The jaw carries a gripper finger and slides 6 mm outward. Coordinates, closed: x from the gripper's axis, z from its mounting plane. The aluminium slot is 14.2 wide, floor at z 27.2, top at 42.5. Steel strips on both sides, centred at z 35.2 and 6.57 high at the slot's walls, reach within 4.9 of the jaw's middle, with flanks tapering 15°; they alone should guide it. A hook 6 wide and 2.8 thick, on a 3 mm web, drives it along a 37° ramp, its pulling face at x 8, z 34.2. A lid covers the slot to x 13.

Fingers use M4 screws at x 17.5 and 30.5, entering 10 mm, with 6 mm locating sleeves. Underneath, an adjustable cam with wings 9.2 wide and 1.1 high, on an M2.5 spindle at z 29.3, needs a slot. A ridge on the cam, 4.2 wide, stands 0.8 above the wings. The spindle's inner end turns in the jaw, braked by an O-ring and held by a spring pin, 1.5 by 4 mm, put in from below. Load: 213 N along its travel, 90 mm above the finger face. Need: 900 a year.

213 N on a long finger puts 20.9 N·m into the guides, so the sliding faces must be hard. The jaw is 16MnCr5, milled, case hardened, ground where it is guided or locates, and blackened.

It is 14 mm wide, 0.1 clear of the aluminium on each side. A groove with 15° flanks in each side takes the strip with 0.02 mm of play. The hook's T-slot is broached before hardening, since no wheel gets in, and has 0.05 mm of play on each ramp face. Between it and the guide grooves 1.55 mm of wall is left.

The finger face stands at z 43.5, 1 mm over the body, so fingers clear it. Inside x 13.5 the jaw drops to 42.3 to pass under the lid. The cam's slot has low wings, 1.2 mm high, which keep 2.1 mm of steel under the guide grooves; only its first millimetre is 2 high across the full width.

The model, in FreeCAD:

```python
"""Base jaw."""

import math
import FreeCAD as App
import Part
from FreeCAD import Vector

RAMP = 37  # slope of the hooks to the axis
SLOPE = math.tan(math.radians(RAMP))
TOP_Z = 42.5
EDGE = 0.3  # broken edges
SINK = 0.2  # the spindle's pin is sunk this far into the jaw's underside
JAW_W, JAW_TOP, JAW_END, JAW_CHAMFER = 14, 43.5, 37.3, 0.8
JAW_NOSE, JAW_STEP = 4.3, 13.5  # the low inner part runs under the centre cover
JAW_LEAD, ENTRY_X, ENTRY_Z = 0.5, 6.5, 40.5  # the nose's lead-in, and a step that lets the hook in from above
JAW_PLAY = 0.1  # to the aluminium all round; the strips alone guide the jaw
GUIDE_W, FLOOR_Z = JAW_W + 2 * JAW_PLAY, 27.2
JAW_BOTTOM, JAW_LOW_TOP = FLOOR_Z + JAW_PLAY, TOP_Z - 2 * JAW_PLAY
STRIP_Z = 35.2
STRIP_H = 6.6
STRIP_FIT, FLANK_PLAY = 0.03, 0.02  # in the body's groove; on each running flank
TAPER, GROOVE_FLOOR, GROOVE_ROOT_R = 15, 4.7, 0.5
SLEEVE_X = (17.5, 30.5)
SLEEVE_D = 6
SLEEVE_L = 5
SLEEVE_PROUD = 2
FINGER_THREAD_D, FINGER_HOLE_DEPTH = 4, 11.1  # both take a screw that reaches 10 under the jaw's top
WEDGE_TOP = 34.2
WEDGE_H = 9.8
WEDGE_BOTTOM = WEDGE_TOP - WEDGE_H
LIP_FACE, HOOK_UNDER, HOOK_BACK = 5, 8, 11.5
HOOK_W = 6
WEB_W = 3
HOOK_SIDE_PLAY = 0.15
HOOK_T = (HOOK_BACK - HOOK_UNDER) * math.cos(math.radians(RAMP))
LIP_TIP_Z = WEDGE_TOP + (HOOK_UNDER - JAW_NOSE) / SLOPE
HOOK_LEAD_L = 1.5
RAMP_PLAY, HOOK_SLOT_R = 0.05, 0.4  # the jaw's T-slot is broached soft, for want of wire erosion, and has play for the hardening
CAM_NECK_W, CAM_LIP, CAM_SLOT_W, CAM_SLOT_H = 6.8, 1.9, 9.4, 2  # T-slot under the jaw
CAM_MOUTH, CAM_MOUTH_R = 1, 0.8  # the slot has its full height at the mouth only
CAM_WING_H, CAM_RIDGE_W = 1.2, 5  # behind the mouth its wings are low, and leave 2.1 of steel under the guide grooves
CAM_SLOT_END, CAM_NECK_R, CAM_SLOT_R = 22, 1.6, 3.2
CAM_Z = JAW_BOTTOM + CAM_LIP
SPINDLE_Z = 29.3
SPINDLE_HOLE_D, SPINDLE_HOLE_END = 2.55, 17.4
KEEPER_D = 1.5
KEEPER_L = 4
KEEPER_X = 19.2
KEEPER_Y = 1.6


def prism(points, direction):
    """A closed outline, extruded."""
    return Part.Face(Part.makePolygon(points + points[:1])).extrude(direction)


def rounded_box(length, width, height, radius, corner):
    """A box with rounded upright edges."""
    box = Part.makeBox(length, width, height, corner)
    return box.makeFillet(radius, [e for e in box.Edges if e.BoundBox.ZLength > height / 2])


def ramp_x(plane, z):
    """The radius of a slanted plane at height z."""
    return plane + (WEDGE_TOP - z) * SLOPE


def ramp_band(inner, outer, low=WEDGE_BOTTOM - 2, high=JAW_TOP + 2):
    """The side view of what lies between two slanted planes."""
    return [(ramp_x(inner, low), low), (ramp_x(outer, low), low), (ramp_x(outer, high), high), (ramp_x(inner, high), high)]


def ramp_section(z):
    """A plane square to the ramp, through the hook's underside at height z. Its Y points to the hook's back, its Z up the ramp."""
    return App.Placement(Vector(ramp_x(HOOK_UNDER, z), 0, z),
                         App.Rotation(Vector(0, -1, 0), Vector(1, 0, SLOPE), Vector(-SLOPE, 0, 1), "ZXY"))


def ramp_face(z):
    """The plane of the hook's underside, from height z. Its Y runs down the ramp, its Z points to the hook's back."""
    return ramp_section(z) * App.Placement(Vector(0, 0, 0), App.Rotation(Vector(1, 0, 0), -90))


def hook_slot():
    """The head of the jaw's T-slot, as it lies in a ramp section."""
    width = HOOK_W + 2 * HOOK_SIDE_PLAY
    return rounded_box(width, HOOK_T + 2 * RAMP_PLAY, JAW_TOP, HOOK_SLOT_R, Vector(-width / 2, -RAMP_PLAY, 0))


def strip_half(y):
    """Half the strip's height at y from the jaw's middle, on its tapered nose."""
    return (STRIP_H - STRIP_FIT) / 2 - (GUIDE_W / 2 - y) * math.tan(math.radians(TAPER))


def groove_half(y):
    return strip_half(y) + FLANK_PLAY / math.cos(math.radians(TAPER))


def drill_tool(d, depth, core=None):
    """A blind hole from z = 0 down, ending in the 118 degree point of its drill."""
    core = core or d
    foot = [(core / 2, -depth)] if core < d else []
    outline = [(0, 0), (0, -depth - 0.3 * core), *foot, (d / 2, -depth), (d / 2, 0), (0, 0)]
    face = Part.Face(Part.makePolygon([Vector(x, 0, z) for x, z in outline]))
    return face.revolve(Vector(0, 0, 0), Vector(0, 0, 1), 360)


half = JAW_W / 2
finger_hole, spindle_hole = drill_tool(FINGER_THREAD_D, FINGER_HOLE_DEPTH, 3.3), drill_tool(SPINDLE_HOLE_D, CAM_SLOT_END - SPINDLE_HOLE_END)

# a groove on each side leaves two ribs
side = [(half, JAW_BOTTOM),
        (half, STRIP_Z - groove_half(half)), (GROOVE_FLOOR, STRIP_Z - groove_half(GROOVE_FLOOR)),
        (GROOVE_FLOOR, STRIP_Z + groove_half(GROOVE_FLOOR)), (half, STRIP_Z + groove_half(half)),
        (half, JAW_TOP - JAW_CHAMFER), (half - JAW_CHAMFER, JAW_TOP)]
section = side + [(-y, z) for y, z in reversed(side)]
jaw = prism([Vector(JAW_NOSE, y, z) for y, z in section], Vector(JAW_END - JAW_NOSE, 0, 0))
jaw = jaw.makeFillet(GROOVE_ROOT_R, [e for e in jaw.Edges if e.BoundBox.XLength > 1
                                     and math.isclose(abs(e.CenterOfMass.y), GROOVE_FLOOR, abs_tol=1e-5)])
for step, z in ((JAW_STEP, JAW_LOW_TOP), (ENTRY_X, ENTRY_Z)):
    jaw = jaw.cut(Part.makeBox(step, JAW_W, JAW_TOP - z, Vector(0, -half, z)))
for y in (half, -half):
    lead = [Vector(JAW_NOSE + JAW_LEAD, y, JAW_BOTTOM), Vector(JAW_NOSE, y + JAW_LEAD, JAW_BOTTOM),
            Vector(JAW_NOSE - JAW_LEAD, y, JAW_BOTTOM), Vector(JAW_NOSE, y - JAW_LEAD, JAW_BOTTOM)]
    jaw = jaw.cut(prism(lead, Vector(0, 0, JAW_TOP - JAW_BOTTOM)))

# slanted face and T-slot for the hook
for inner, outer, width in ((LIP_FACE - 10, LIP_FACE, JAW_W), (LIP_FACE - 1, HOOK_UNDER, WEB_W + 2 * HOOK_SIDE_PLAY)):
    band = [Vector(x, -width / 2, z) for x, z in ramp_band(inner, outer)]
    jaw = jaw.cut(prism(band, Vector(0, width, 0)))
jaw = jaw.cut(hook_slot().transformed(ramp_section(WEDGE_BOTTOM).toMatrix()))
# the lips' tips are cut back to a funnel
neck, wide = WEB_W / 2 + HOOK_SIDE_PLAY, HOOK_W / 2 + HOOK_SIDE_PLAY - HOOK_SLOT_R
funnel = prism([Vector(neck, HOOK_LEAD_L, 0), Vector(-neck, HOOK_LEAD_L, 0), Vector(-wide, 0, 0), Vector(wide, 0, 0)],
               Vector(0, 0, -HOOK_T))
jaw = jaw.cut(funnel.transformed(ramp_face(LIP_TIP_Z).toMatrix()))

# T-slot for the switching cam: neck, wings, the way for the cam's ridge, and the mouth
for z, high, width, corner in ((JAW_BOTTOM, CAM_LIP + CAM_WING_H, CAM_NECK_W, CAM_NECK_R), (CAM_Z, CAM_WING_H, CAM_SLOT_W, CAM_SLOT_R),
                               (CAM_Z, CAM_SLOT_H, CAM_RIDGE_W, CAM_NECK_R)):
    jaw = jaw.cut(rounded_box(JAW_END, width, high, corner, Vector(CAM_SLOT_END, -width / 2, z)))
mouth = Part.makeBox(CAM_MOUTH, CAM_SLOT_W, CAM_SLOT_H, Vector(JAW_END - CAM_MOUTH, -CAM_SLOT_W / 2, CAM_Z))
mouth = mouth.makeFillet(CAM_MOUTH_R, [e for e in mouth.Edges if e.BoundBox.XLength > CAM_MOUTH / 2
                                       and e.CenterOfMass.z > CAM_Z + CAM_SLOT_H / 2])
jaw = jaw.cut(mouth)

# the spindle's bearing with a lead-in for its ring, and the hole for the pin that keeps it
bearing = App.Placement(Vector(CAM_SLOT_END, 0, SPINDLE_Z), App.Rotation(Vector(0, 1, 0), 90))
jaw = jaw.cut(spindle_hole.transformed(bearing.toMatrix()))
jaw = jaw.cut(Part.makeCone(SPINDLE_HOLE_D / 2, SPINDLE_HOLE_D / 2 + EDGE, 0.6 * EDGE,
                            Vector(CAM_SLOT_END - 0.6 * EDGE, 0, SPINDLE_Z), Vector(1, 0, 0)))
jaw = jaw.cut(Part.makeCylinder(KEEPER_D / 2, KEEPER_L + SINK, Vector(KEEPER_X, KEEPER_Y, JAW_BOTTOM)))

# finger face: sleeve seats over M4 threads; the outer thread runs out into the cam's slot
for x in SLEEVE_X:
    jaw = jaw.cut(Part.makeCylinder(SLEEVE_D / 2, SLEEVE_L - SLEEVE_PROUD, Vector(x, 0, JAW_TOP), Vector(0, 0, -1)))
jaw = jaw.cut(finger_hole.translated(Vector(SLEEVE_X[0], 0, JAW_TOP)))
jaw = jaw.cut(Part.makeCylinder(FINGER_THREAD_D / 2, JAW_TOP - JAW_BOTTOM, Vector(SLEEVE_X[1], 0, JAW_BOTTOM)))

result = jaw.removeSplitter()
Part.show(result)
```
